Two of these beams a year lie side by side across the top of a robot frame and carry a 4.5 kg laser scanner. Take the frame's centre and the top of its side rails as datum. The side rails have upward T-slots for M5 nuts, 240.25 mm to each side, and their outer edges are at 250 mm. The two beams meet at the centre line. The scanner's bracket needs an upright face 35 mm from that line and two M5 fixings there, 122 mm apart and 9.75 mm above the datum. A tie plate under both beams has M4 holes 61 mm to each side and 13 mm from the centre line. The scanner hangs at least 23 mm beyond the upright face, so its weight also twists the beams.

A beam with a T-slot along its upright face can hold the scanner bracket without special threads. I use 6063-T6 L profile, 35 x 18 x 1.5 mm, sawn to 500 mm so that it ends flush with the side rails.

The flat leg lies on the side rails and reaches to the centre line. Two 5.5 mm holes at each end, 7 and 20 mm from that line, spread the screws against twist. Two 4.5 mm holes take the tie plate, which makes the pair act as one beam.

If one beam took all the weight, each bracket screw would bring 22.5 N at 179 mm from the support. That is 4.0 N m. The section is lopsided, so a beam on its own also bends sideways: at the section with the tie hole it sees about 19 MPa, and it sags about 0.6 mm.

The weight also hangs at least 33 mm from the line round which the beam twists, which puts 0.74 N m into each end. On its own the beam would tilt about 4°, with about 14 MPa of shear. These stresses are far below the 170 MPa or so at which 6063-T6 yields, but the tilt is too much for a scanner. The tie plate brings in the second beam against it, and must be on before the scanner is hung.

Even then the weight hangs at least 58 mm from the centre line, outside both beams, and turns the pair with 2.6 N m. The pair resists with about 110 N m per radian by bending, the near beam down and the far one up, and with 45 by twisting. That leaves a tilt of about 1°, or 17 mm for each metre that the scanner looks ahead. The near beam takes about 60 N, more than the whole weight, and sees 25 MPa at most. The tilt must be taken out with shims between the bracket and the lower lip of the beam's slot, at both screws: 0.2 mm there lifts the scanner's front by about 1°.

The bracket's nuts slide in from the slot's open ends, so the bracket needs no holes in the beam.

The part in FreeCAD (millimetres):

```python
"""Bridge rail: x runs from the slot's upright face (0) to the frame's centre line (35), y up from the top of the side rails, z along the beam from its middle."""

import FreeCAD as App
import Part
from FreeCAD import Vector

LEG, HEAD, HEAD_DEPTH, WALL = 35, 18, 9, 1.5
POST_WIDTH = HEAD + WALL  # two lengths nested into a box
SLOT_AT, SLOT_MOUTH = POST_WIDTH / 2, 5.5
SLOT_ROOM = 8.4  # takes M5 slot nuts of 8 x 4 with a spring ball
M4_HOLE, M5_HOLE = 4.5, 5.5
WIDTH = 500
BRIDGE_SCREW_X, BRIDGE_SCREW_Y = WIDTH / 2 - SLOT_AT, (7, 20)
TIE_HOLES = (122, 26)


def slot_side(side, edge):
    """One rib and its lip, from the mouth round to the web."""
    mouth, room = SLOT_AT + side * SLOT_MOUTH / 2, SLOT_AT + side * SLOT_ROOM / 2
    rib, web = room + side * WALL, HEAD_DEPTH - WALL
    return [(web, room), (WALL, room), (WALL, mouth), (0, mouth), (0, edge), (WALL, edge), (WALL, rib), (web, rib), (web, edge)]


SECTION = [*slot_side(-1, 0), (LEG, 0), (LEG, WALL), (HEAD_DEPTH, WALL), (HEAD_DEPTH, HEAD), *slot_side(1, HEAD)[::-1]]


def profile(length, leg_holes):
    points = [Vector(x, y, -length / 2) for x, y in SECTION]
    face = Part.Face(Part.makePolygon(points + points[:1]))
    rail = face.extrude(Vector(0, 0, length))
    holes = [Part.makeCylinder(d / 2, WALL + 2, Vector(u, -1, z), Vector(0, 1, 0)) for u, z, d in leg_holes]
    return rail.cut(holes)


result = profile(WIDTH, [(LEG - y, s * BRIDGE_SCREW_X, M5_HOLE) for s in (-1, 1) for y in BRIDGE_SCREW_Y]
                 + [(LEG - TIE_HOLES[1] / 2, s * TIE_HOLES[0] / 2, M4_HOLE) for s in (-1, 1)])
Part.show(result)
```
